- A prosthetic foot's laminate shank is clamped to a metal fitting in front of it by two M8 hexagon bolts from behind. This part goes under the bolt heads and protects the laminate.
- Datum: a point on the leg's axis, 6.5 mm above the shank's top edge; z up, x forward.
- Shank's rear face: x = −27, flat down to z = −27, then curving forward at R70.5. The shank's top edge is at z = −6.5, where it is 39.5 mm wide with R9 corners.
- Bolts: z = −19 and −36, on the centre line, square to the flat. Heads are 13 mm across flats, with a small fillet under each.
- Each bolt pulls 15.6 kN, and the shank flexes just below the clamp at every step.
- Sweat, showers and pool water; a shell and sock lie over it.
- 1,500 a year.

Under a bare head the laminate would see 15,600 N on 77 mm², about 200 MPa. A 28 × 36 mm plate shares both bolts over some 750 mm² and brings the average to 42 MPa.

The lower bolt sits where the shank already curves. The seat therefore follows that curve, while the back stays flat so that both heads bear squarely. The plate is 4 mm thick at the top and about 6.2 mm at its lower edge.

Stainless steel 316 stands pool water. Milling from flat bar takes two set-ups and no special tool, which suits this number.

The 8.4 mm holes are countersunk 0.5 mm at the back to clear the fillets under the heads. R6 corners and a 1.2 mm bevel round the back take the sharp edges away from the sock.

The seat's edge is rounded to R1. Left sharp, its lower end would be a 75° corner, pressed on the laminate just where the shank flexes, and it would wear into the outer fibres. The round runs on past the corners and right round the seat, which costs some 120 mm² of bearing area; a small ball-nosed cutter mills it in the same set-up as the seat.

CAD program (build123d, mm):

```python
"""Backing plate."""

from build123d import *

SEAT_X = -18.5  # the shank's front face, behind the leg's axis
SHANK_T = 8.5
BEND_Z = -26
BEND_R = 62
BEND_SWELL = 1  # the back starts to bend this much lower, so the laminate is thickest in the bend
BOLT_Z = (-19, -36)
BOLT_HOLE = 8.4
LEAD_IN = 0.5
PLATE_W = 28
PLATE_H = 36
PLATE_T = 4
PLATE_CORNER_R = 6
PLATE_BEVEL = 1.2
PLATE_EDGE_R = 1  # round the seat, so that its lower end doesn't wear into the laminate
SHANK_BACK = SEAT_X - SHANK_T
PLATE_BACK = SHANK_BACK - PLATE_T
PLATE_Z = sum(BOLT_Z) / 2
BACK_R = BEND_R + SHANK_T
BACK_CENTRE = (SEAT_X + BEND_R, BEND_Z - BEND_SWELL)


def plate_outline():
    with BuildSketch(Plane.YZ.offset(PLATE_BACK)) as outline:
        with Locations((0, PLATE_Z)):
            RectangleRounded(PLATE_W, PLATE_H, PLATE_CORNER_R)
    return outline.sketch


with BuildPart() as plate:
    extrude(plate_outline(), PLATE_T + SHANK_T)
    chamfer(plate.faces().sort_by(Axis.X)[0].edges(), PLATE_BEVEL)
    with BuildSketch(Plane.XZ):
        with Locations(BACK_CENTRE):
            Circle(BACK_R)
            Rectangle(2 * BACK_R, BACK_R, align=(Align.CENTER, Align.MIN))
    extrude(amount=PLATE_W, both=True, mode=Mode.SUBTRACT)
    # From the seat's lower edge the round runs on along all the edges that join it smoothly
    fillet(plate.edges().filter_by(Axis.Y).sort_by(Axis.X)[-1], PLATE_EDGE_R)
    with Locations(*[Pos(PLATE_BACK, 0, z) * Rot(0, -90, 0) for z in BOLT_Z]):
        CounterSinkHole(BOLT_HOLE / 2, BOLT_HOLE / 2 + LEAD_IN, counter_sink_angle=90)

result = plate.part
```
